Job: close the rear of a drone's tilting camera ball, keep rain out, and hold the weight that balances the cameras. Coordinates start at the ball's centre, with x sideways, y aft and z up.

- The ball is a sphere of 78 mm radius, cut flat at x ±42. It turns in a yoke with a cavity of 79.5 mm radius and flat walls at x ±43.
- The front shell ends at y 24. It has holes for four 2.9 mm tapping screws, 9.5 long with 5.5 mm heads, at x ±33, z ±50.
- A foam gasket 2 mm thick lies on the joint and seals when squeezed by about a third.
- The balance weight is a steel cylinder, 30 mm in diameter, on the y axis from y 57 to 70. It is glued into this part.
- Rain, sun, and steady tilting; 20 a year.

The outside must carry on the ball's sphere and flats, or it would touch the yoke, which is only 1 to 1.5 mm away. Such a thin shell with bosses inside is a natural piece for sintered PA12, with 2 mm walls.

The joint is where care is needed. The rim stops at y 25.3, which leaves 1.3 mm for the 2 mm gasket, while the four screw bosses run on to y 24 and meet the front shell. The screws thus pull solid bosses against the shell, and the foam is always squeezed by 35 %, however hard they are tightened. Their heads lie in 6.4 mm recesses with 3 mm of nylon beneath.

These recesses are open to the rain, and their 3.4 mm holes come out inside the gasket's line. When the cameras look down, the recesses face up and fill, and past a dry screw water would creep under the head and between boss and shell into the ball. Each screw is therefore set with a ring of neutral-cure silicone under its head, which shuts the hole at its seat. The silicone needs a day to cure before the ball meets rain, and is cleaned off and renewed whenever the ball is opened.

At the far end the shell thickens into a boss with a 30.4 mm pocket for the weight. As far aft as this, about 73 g of steel has a lever of 63 mm about the tilt axis, so little mass is needed.

The model, in CadQuery:

```python
"""Ball back."""

import cadquery as cq

SOCKET_PLAY = 0.4
BALL_R = 78
BALL_HALF = 42
BALL_SPLIT = 24
GASKET_ROOM = 1.3
WEIGHT_D, WEIGHT_Y = 30, (57, 70)  # balances the cameras about the tilt axis

BALL_SCREWS = [(x, z) for x in (-33, 33) for z in (-50, 50)]  # set with silicone under their heads, for their holes lie inside the gasket


def rods(points, d, y0, y1=80):
    return cq.Workplane("XZ", origin=(0, y0, 0)).pushPoints(points).circle(d / 2).extrude(y0 - y1)


def slab(width, height):
    return cq.Workplane("XY", origin=(0, BALL_SPLIT, 0)).box(width, height, 180, centered=(True, False, True))


def drum(inset=0):
    return cq.Workplane("YZ").sphere(BALL_R - inset).intersect(slab(2 * (BALL_HALF - inset), BALL_R))


cavity = (
    drum(2)
    .cut(rods(BALL_SCREWS, 10, BALL_SPLIT - 1))
    .cut(rods([(0, 0)], WEIGHT_D + 5, WEIGHT_Y[0] + 3))
)
gasket = slab(180, GASKET_ROOM).cut(rods(BALL_SCREWS, 11, BALL_SPLIT - 1))

back = (
    drum()
    .cut(cavity)
    .cut(rods([(0, 0)], WEIGHT_D + SOCKET_PLAY, *WEIGHT_Y))
    .cut(gasket)
    .cut(rods(BALL_SCREWS, 3.4, 0))
    .cut(rods(BALL_SCREWS, 6.4, BALL_SPLIT + 3))
)

result = back
```
